A swinging lever limits how far a robot can turn on its base. It needs a pivot that survives even when the lever itself is wrecked.

- Datum: the mouth of a socket in the iron base, 40 mm in bore and 60 mm deep. An M8 thread, 12 mm long, continues from its floor.
- The lever lies on the datum face. It is 25 mm thick, has a 40 mm eye and swings about 19° each way. It must move freely but not lift off.
- Turning parts of the robot pass 32 mm above the datum.
- In a runaway the lever tilts the pivot with 2.3 kN m at the socket's mouth. The pivot must stay straight, so that only the lever is replaced.
- It has to come out for that with hand tools.
- Dust and spatter; 300 a year.

Bending at the socket's mouth rules this part. A 39.94 mm shank with a 9 mm hole has a section modulus of 6,240 mm³, so 2.3 kN m gives 369 MPa. Tempered 42CrMo4 yields at 650 MPa or more in this size, which leaves the pivot straight. Plain S235 would bend.

It is turned from tempered bar, so no heat treatment follows, and is blackened. The shank fills the socket's whole 60 mm, one and a half diameters, and has 0.06 mm of play in both bores. It slides out by hand once its screw is removed.

A 60 mm head keeps the lever down. Its underside is at 25.3 mm, which leaves the lever 0.3 mm to move. The top is at 30 mm, 2 mm below the passing parts. An M8 screw runs down the middle with its head sunk in a 15 mm counterbore, 12 mm deep. It only holds the pivot in and carries none of the blow.

The part in build123d (millimetres):

```python
"""Stop pivot."""

from dataclasses import dataclass, replace
from types import SimpleNamespace as Sizes
from build123d import *

Z = Vector(0, 0, 1)
CLEARANCE = {3: 3.4, 4: 4.5, 5: 5.5, 6: 6.6, 8: 9.0, 10: 11.0, 12: 13.5, 16: 17.5, 20: 22.0}


@dataclass(frozen=True)
class Holes:
    """Like holes in one face. out: the face's normal; thread: tapped length; recess: (d, depth) of a counterbore; mouth: chamfer."""
    spots: tuple
    out: Vector
    d: float
    depth: float
    thread: float = 0
    recess: tuple = ()
    mouth: float = 0

    def passing(self, thickness, shift=(0, 0, 0), **changes):
        """The clearance holes of the piece that lies on these threads."""
        spots = tuple(Vector(p) + self.out * thickness + Vector(shift) for p in self.spots)
        return replace(Holes(spots, self.out, CLEARANCE[self.d], thickness), **changes)


def seat(centre, out, d, depth, mouth=0.0):
    return Holes((centre,), out, d, depth, mouth=mouth)


STOP = Sizes(l=120, t=25, eye=76, horn=25, height=60, blend=16, pivot=40, swing=19.4, pad=(50, 24, 12), lug=44)
STOP_AT = Vector(312, 0, 186)
STOP_SEAT = seat(STOP_AT, Z, STOP.pivot, 60, 0.5)
STOP_SCREW_Z = 18
STOP_PIVOT_PROFILE = ((4.5, -STOP_SEAT.depth), (19, -STOP_SEAT.depth), (19.97, 1 - STOP_SEAT.depth), (19.97, 25.3), (30, 25.3), (30, 29.5), (29.5, 30), (7.5, 30),
                      (7.5, STOP_SCREW_Z), (4.5, STOP_SCREW_Z))


def outline(points, radius=0.0):
    with BuildSketch() as sketch:
        with BuildLine():
            Polyline(*points, close=True)
        make_face()
        if radius:
            fillet(sketch.vertices(), radius)
    face = sketch.sketch.face()
    return face if face.normal_at().Z > 0 else -face


def turn(profile, mode=Mode.ADD):
    """Revolves (radius, z) points about z."""
    revolve(Plane.XZ * outline(profile), Axis.Z, mode=mode)


with BuildPart() as pivot:
    turn(STOP_PIVOT_PROFILE)

result = pivot.part
```
